- 3,000 a year, two in each robotic mower.
- Job: takes charging current, 5 A at 29.4 V, from a sprung strip of the dock into the machine.
- Datum: underside of the mower's plastic floor, which is 3.5 mm thick with a 6.4 mm hole. A pocket 14 mm across and 1.2 mm deep holds a rubber washer of 6 × 12 × 1.5 mm.
- The strip slides in from the front and must end 4 mm below the floor. Before it arrives, it stands up to 2.5 mm higher.
- Above the floor, on the same axis: M6 washer 1.6, nut 5.2, ring terminal 0.8 and locking nut 7.0 mm.
- Wet grass, rain, and a wiping contact at every charge.

One turned piece can be contact, bolt and seal face together, so the current meets no joint between the head and the nuts that clamp the cable's terminal. Free-cutting brass conducts well and turns quickly from 20 mm bar. Nickel plating, 5 µm, protects it from wet grass.

The head is 4 mm high, which puts its face where the strip must end. The face is 9 mm across. A cone runs from there to the full 20 mm, 1 mm below the floor, so a strip that stands 2.5 mm too high meets the slope and is led down.

At 20 mm the head covers the 14 mm pocket and bears on a ring of floor 3 mm wide. The rubber washer is thus squeezed by 0.3 mm and no more.

The M6 stem is 21 mm long. Floor, washer, nuts and terminal take 18.1 mm, which leaves 2.9 mm of thread beyond the locking nut.

Head and stem are round, and alone would give a tool no hold: the locking nut's grip could turn the whole piece in the floor before the terminal is tight. The stem's end therefore has a hexagon socket, 2.5 mm across flats and 4 mm deep, for a key that holds it while the nuts are turned. Between the socket's corners and the root of the thread, 0.9 mm of brass is left.

CAD program (OpenSCAD, mm):

```openscad
// Charging contact. M6 on its stem; z = 0 under the head, whose cone leads the dock's sprung strip on to its face.

$fn = 96;
eps = 0.01;

CONTACT_D = 20;
CONTACT_H = 4;
CONTACT_L = 21;
CONTACT_FACE = 9;
// in the stem's end, for the key that holds it while the nuts are turned
SOCKET_FLATS = 2.5;
SOCKET_DEPTH = 4;
SOCKET_DRILL = 2.55;

r = CONTACT_D / 2;

module socket() {
    translate([0, 0, CONTACT_L - SOCKET_DEPTH])
        cylinder(r = SOCKET_FLATS / 2 / cos(30), h = SOCKET_DEPTH + eps, $fn = 6);
    // drilled first, with room for the broach's chips
    translate([0, 0, CONTACT_L - SOCKET_DEPTH - 1])
        cylinder(d = SOCKET_DRILL, h = SOCKET_DEPTH + 1 + eps);
}

module contact() {
    difference() {
        rotate_extrude()
            polygon([
                [0, -CONTACT_H],
                [CONTACT_FACE / 2, -CONTACT_H],
                [r, -1],
                [r, 0],
                [3, 0],
                [3, CONTACT_L - 0.6],
                [2.4, CONTACT_L],
                [0, CONTACT_L]
            ]);
        socket();
    }
}

contact();
```
